We need a panel to close the rear of a wooden chest and keep the case square, because its doors and drawers jam if it leans.

It lies in a recess 1172 mm wide, 448 mm high and 6 mm deep, with a 7 mm ledge all round; the corners are relieved. Take the middle of the recess's lower edge as datum. The rear edge of a shelf, 21 mm thick, touches the panel along a line 146.5 mm up. Two uprights, also 21 mm thick, touch it at 196.5 mm either side, from the bottom up to the shelf. The recess keeps its width and height through the seasons, while wood moisture goes from 8 to 12%.

It faces a wall and must not stand out of the recess. Volume: 120 a year.

A solid board would swell across its grain in a recess that keeps its size. Plywood doesn't, so it can be glued all round the ledge and brace the case as one stiff sheet. The 6 mm stock thickness fills the recess flush.

The panel is sawn to 1171 x 447 mm: 1 mm of play lets it drop in without trimming. Its corners stay square because the recess is relieved there.

Nine nails hold the middle to the boards behind it. Five go into the shelf, at 0, 196.5 and 393 mm either side. Two go into each upright, about 39 and 104 mm up. Their 1 mm pilots are drilled with the panel, so that each nail meets the middle of a 21 mm edge that can't be seen from behind.

The part in CadQuery (millimetres):

```python
"""Back."""

import cadquery as cq

WIDTH, HEIGHT, BOARD = 1200, 500, 21
BASE_H, SHELF_TOP = 24, 195
REBATE = 7
PLY = 6
INNER = WIDTH - 2 * BOARD
FLOOR, SHELF_Z, CEILING = BASE_H + BOARD, SHELF_TOP - BOARD, HEIGHT - BOARD
BAY_W = (INNER - 2 * BOARD) / 3
BAY_XS = [k * (BAY_W + BOARD) for k in (-1, 0, 1)]
DIVIDER_XS = [k * (BAY_W + BOARD) / 2 for k in (-1, 1)]
RAIL_Z = SHELF_Z + BOARD / 2
PLAY = 1
NAIL_PILOT = 1

BACK_Z = FLOOR - REBATE
BACK_NAILS = ([(x, RAIL_Z) for x in BAY_XS + DIVIDER_XS]
              + [(x, FLOOR + k * (SHELF_Z - FLOOR) / 4) for x in DIVIDER_XS for k in (1, 3)])

result = (
    cq.Workplane("XY")
    .box(INNER + 2 * REBATE - PLAY, PLY, CEILING - FLOOR + 2 * REBATE - PLAY, centered=(True, False, False))
    .copyWorkplane(cq.Workplane("XZ"))
    .pushPoints([(x, z - BACK_Z) for x, z in BACK_NAILS])
    .hole(NAIL_PILOT)
)
```
